We need the oil reservoir for a yacht's hydraulic steering drive, at least 0.6 litre, standing upright on a bulkhead. A sprung clip grips it on an 87 mm diameter, and the clip's upper edge, 111.8 mm above the reservoir's base, should carry its weight. A screw cap seals on the rim with a flat gasket: its thread has 4 mm pitch and two turns starting about 16 mm below the rim, is 58.8 mm across the crests and 60.1 mm at the root, and its skirt reaches 22 mm down. A tap with a 13.2 mm threaded stem goes through the base, sealed by a 19.6 mm gasket outside and held by a 17 mm nut inside, which must be fitted through the mouth. The cap is vented, and the oil line is limited to 2 bar. 400 a year.

The cap's thread settles the neck at 58 mm outside. That leaves the mouth 54 mm clear, wide enough to place the tap's nut on the inside of the base. Two turns of 1 mm ridge at 4 mm pitch stand 60 mm across and overlap the cap's thread by 0.6 mm a side.

HDPE suits oil, and is blown 2 mm thick. A flat base is too weak for 2 bar: as a plate 83 mm across, held at its edge, it is bent to 0.75 × 0.2 × (41.5 / 2)² = 65 MPa, and HDPE yields at about 25 MPa. So the base is domed outward to a radius of 87 mm. That brings the dome to 0.2 × 87 / (2 × 2) = 4.4 MPa and the heel, where a dished end of this shape has 1.6 times as much, to about 7 MPa. The bottle hangs by its bead, so it needs no flat base to stand on. The dome is lowest under the tap, not at the bottle's centre, so the 22 mm flat for the tap's gasket is only 0.7 mm deep and makes no step. Inside, the flat is 21.7 mm across, and the nut 19.6 mm across its corners. Bending adds 0.75 × 0.2 × (11 / 2)² = 4.5 MPa in the flat, about 9 MPa in all. From the tap to the mould's weld the dome rises by only about 1 mm, which HDPE slips over as the mould opens. The domed base must be tested at 2 bar. At 87 mm across and 138 mm to the shoulder it holds 0.69 litre below the neck. The heel has a 7 mm radius and the shoulder 10 mm, so the wall doesn't thin at sharp corners.

A low bead starts at 112 mm, just above the clip. It is only 0.7 mm high, so it comes out of the mould easily. The 13.5 mm tap hole is 14 mm off centre, which leaves over 7 mm between its edge and the mould's weld across the base, where a gasket would not seal well.

The part in CadQuery (millimetres):

```python
"""Bottle."""

import math
import cadquery as cq

BOTTLE_D, BOTTLE_WALL, BOTTLE_SHOULDER, BOTTLE_L, BOTTLE_HEEL, BOTTLE_ROUND, BOTTLE_THROAT = 87, 2, 138, 168, 7, 10, 3
BEAD_AT, BEAD_W, BEAD_H = 112, 6, 0.7  # the bottle hangs in its clip by this bead
MOUTH_D = 58
MOUTH_PITCH = 4
MOUTH_TURNS = 2
MOUTH_THREAD_AT = 153
RIDGE_H = 1
RIDGE_CREST = 1
RIDGE_FLANK = 0.6
TAP_OFFSET = 14
TAP_HOLE = 13.5
TAP_FLAT = 22
DOME_R, DOME_TOP = 87, 30  # the base is a dome, as a flat one would yield at 2 bar; above this height the bottle is round about its axis
DOME_AT = math.sqrt(DOME_R**2 - (TAP_FLAT / 2) ** 2)  # height of the dome's centre, which leaves the tap its flat at z = 0


def tand(a):
    return math.tan(math.radians(a))


def bottle_section(wall=0.0):
    r, neck = BOTTLE_D / 2 - wall, MOUTH_D / 2 - wall
    shoulder = BOTTLE_SHOULDER - wall
    corner, throat = BOTTLE_ROUND - wall, BOTTLE_THROAT + wall
    return (
        cq.Workplane("XZ")
        .moveTo(0, DOME_TOP)
        .lineTo(r, DOME_TOP)
        .lineTo(r, BEAD_AT + wall / 2)
        .lineTo(r + BEAD_H, BEAD_AT + BEAD_H + wall / 2)
        .lineTo(r + BEAD_H, BEAD_AT + BEAD_W / 2)
        .lineTo(r, BEAD_AT + BEAD_W - wall / 4)
        .lineTo(r, shoulder - corner)
        .tangentArcPoint((-corner, corner), relative=True)
        .lineTo(neck + throat, shoulder)
        .tangentArcPoint((-throat, throat), relative=True)
        .lineTo(neck, BOTTLE_L)
        .lineTo(0, BOTTLE_L)
        .close()
    )


def thread_ridge(crest_d, root_d, z):
    """The coarse thread of neck and cap, in half turns from that height up."""
    spread = RIDGE_CREST / 2 + RIDGE_FLANK * abs(crest_d - root_d) / 2
    section = [
        (root_d / 2, z - spread),
        (root_d / 2, z + spread),
        (crest_d / 2, z + RIDGE_CREST / 2),
        (crest_d / 2 + RIDGE_CREST * tand(2), z - RIDGE_CREST / 2),
    ]
    helix = cq.Wire.makeHelix(MOUTH_PITCH, MOUTH_PITCH / 2, crest_d / 2, cq.Vector(0, 0, z))
    half_turn = cq.Workplane("XZ").polyline(section).close().sweep(helix, isFrenet=True).val()
    return cq.Workplane("XY").newObject(
        [
            half_turn.moved(cq.Location(cq.Vector(0, 0, MOUTH_PITCH * k / 2), cq.Vector(0, 0, 1), 20 + 180 * k))
            for k in range(2 * MOUTH_TURNS)
        ]
    )


def make_bottle_body(wall=0.0):
    """The bottle's outside or, with its wall, its inside. The domed base is lowest at the tap, and flat there."""
    dome = cq.Workplane("XY", origin=(0, -TAP_OFFSET, DOME_AT)).sphere(DOME_R - wall)
    return (
        cq.Workplane("XY", origin=(0, 0, wall))
        .circle(BOTTLE_D / 2 - wall)
        .extrude(DOME_TOP - wall)
        .intersect(dome)
        .edges("%BSPLINE")
        .fillet(BOTTLE_HEEL - wall)  # where dome and side meet
        .union(bottle_section(wall).revolve(360, (0, 0, 0), (0, 1, 0)))
    )


def make_bottle_form():
    return make_bottle_body().union(thread_ridge(MOUTH_D + 2 * RIDGE_H, MOUTH_D - 0.4, MOUTH_THREAD_AT))


tap_hole = cq.Workplane("XY", origin=(0, -TAP_OFFSET, 0)).circle(TAP_HOLE / 2).extrude(BOTTLE_WALL)

result = (
    make_bottle_form()
    .cut(make_bottle_body(BOTTLE_WALL))
    .cut(tap_hole)  # beside the mould's weld, which runs along x
)
```
